This part ties a turntable's frame to its pivot housing, and stays on the pivot when the frame is lifted off. Positions are from the pivot axis, x along the rails.

- Housing below: flange 290 across, eight M12 screws on a 256 circle, the first at 22.5 degrees. Its 220 cap stands up through the part.
- Frame on top: four M12 screws from above at (±250, ±139).
- Two 25 mm guide pins with 20 mm spigots at (±250, 75).
- Two guide horns, 57 across, at (±265, -90), each on an M16 bolt from below.
- Cable bracket below: M8 at (-245, ±35). Two cables in 25 mm grommets at (-175, ±22).
- Grease arm below: M8 at (150, -100) and (172, -145).

Springs in the housing pull down with 25 kN, and 32 kN at worst, shared by the four frame screws. A lock flange begins at x = 385. The pit is damp. We build 50 a year.

Everything bolts on from straight above or below, so a flat plate does the job: S235, 20 mm, cut by laser. Its holes are then drilled, reamed for the guide pins and tapped in a jig, and the plate is painted.

The frame screws pull up at x = ±250 while the housing pulls down at its screws, the outermost of which lie at x = ±118. Each end therefore bends under 16 kN × 132 mm = 2.1 kN m at worst. Across 330 mm, less two 12 mm holes, the section modulus is 20,400 mm³, which gives 103 MPa. The thickness also gives the M12 threads ample length.

The plate is 560 × 330 mm. Round ears of 70 mm carry the horns' feet, so the ends reach x = ±300 only there and stay well clear of the lock. The 221 mm hole in the middle lets the cap through with 0.5 mm all round.

CAD program (build123d, mm):

```python
"""Pivot yoke."""

from math import atan2, cos, degrees, radians, sin
from build123d import *

TRACK_H = 20
HEIGHT = 425
SKIRT_H = 165
DECK_TOP = TRACK_H + HEIGHT
FRAME_UNDER = DECK_TOP - SKIRT_H
NOTCH_XS = (-975, -250, 250, 975)
HOUSING_D = 220
HOUSING_PCD = 256
YOKE_L = 560
YOKE_W = 330
YOKE_T = 20
YOKE_R = 30
TIE_X, TIE_Y, GUIDE_PIN_Y = NOTCH_XS[2], 139, 75
GUIDE_PIN_SPIGOT_D = 20
HORN_X = 265
HORN_Y = -90
HORN_EAR_D = 70
YOKE_Z = FRAME_UNDER - YOKE_T
CABLE_HOLE_D = 25
DOCK_SCREW_X = -245
DOCK_SCREW_Y = 35
TRUNK_X = -175
TRUNK_Y = 22
BLOCK_T = 20
NOTCH_Y = 301  # how far to the side of the pivot axis the grease arm ends
ARM_FROM, ARM_TO, ARM_SCREW_PITCH = (150, -100), (TIE_X, -NOTCH_Y), 50  # the arm on the yoke that carries the pivot's nipple
CUT = Mode.SUBTRACT


def circle_points(diameter, count, start=0):
    return [(diameter / 2 * cos(a), diameter / 2 * sin(a)) for a in (radians(start + 360 * k / count) for k in range(count))]


def corners(x, y):
    return [(x, y), (-x, y), (-x, -y), (x, -y)]


TIE_SCREWS, GUIDE_PINS = corners(TIE_X, TIE_Y), [(side * TIE_X, GUIDE_PIN_Y) for side in (-1, 1)]
HORNS = [(side * HORN_X, HORN_Y) for side in (-1, 1)]
HOUSING_SCREWS = circle_points(HOUSING_PCD, 8, 22.5)
ARM_AT = Pos(*ARM_FROM, YOKE_Z - BLOCK_T) * Rot(0, 0, degrees(atan2(ARM_TO[1] - ARM_FROM[1], ARM_TO[0] - ARM_FROM[0])))
ARM_SCREWS = [(0, 0), (ARM_SCREW_PITCH, 0)]
DOCK_BRACKET_SCREWS = [(DOCK_SCREW_X, side * DOCK_SCREW_Y) for side in (-1, 1)]


def yoke_holes():
    """The machined holes of the yoke, by diameter: reamed for the guide pins, drilled for the horns' bolts, and tapped."""
    arm_screws = [tuple((ARM_AT * Pos(*p)).position)[:2] for p in ARM_SCREWS]
    return {GUIDE_PIN_SPIGOT_D: GUIDE_PINS, 16.5: HORNS, 12: HOUSING_SCREWS + TIE_SCREWS, 8: DOCK_BRACKET_SCREWS + arm_screws}


with BuildPart() as yoke:
    with BuildSketch():
        RectangleRounded(YOKE_L, YOKE_W, YOKE_R)
        with Locations(*HORNS):
            Circle(HORN_EAR_D / 2)
        Circle((HOUSING_D + 1) / 2, mode=CUT)
        with Locations((TRUNK_X, -TRUNK_Y), (TRUNK_X, TRUNK_Y)):
            Circle(CABLE_HOLE_D / 2, mode=CUT)
        for d, points in yoke_holes().items():
            with Locations(*points):
                Circle(d / 2, mode=CUT)
    extrude(amount=YOKE_T)

result = yoke.part
```
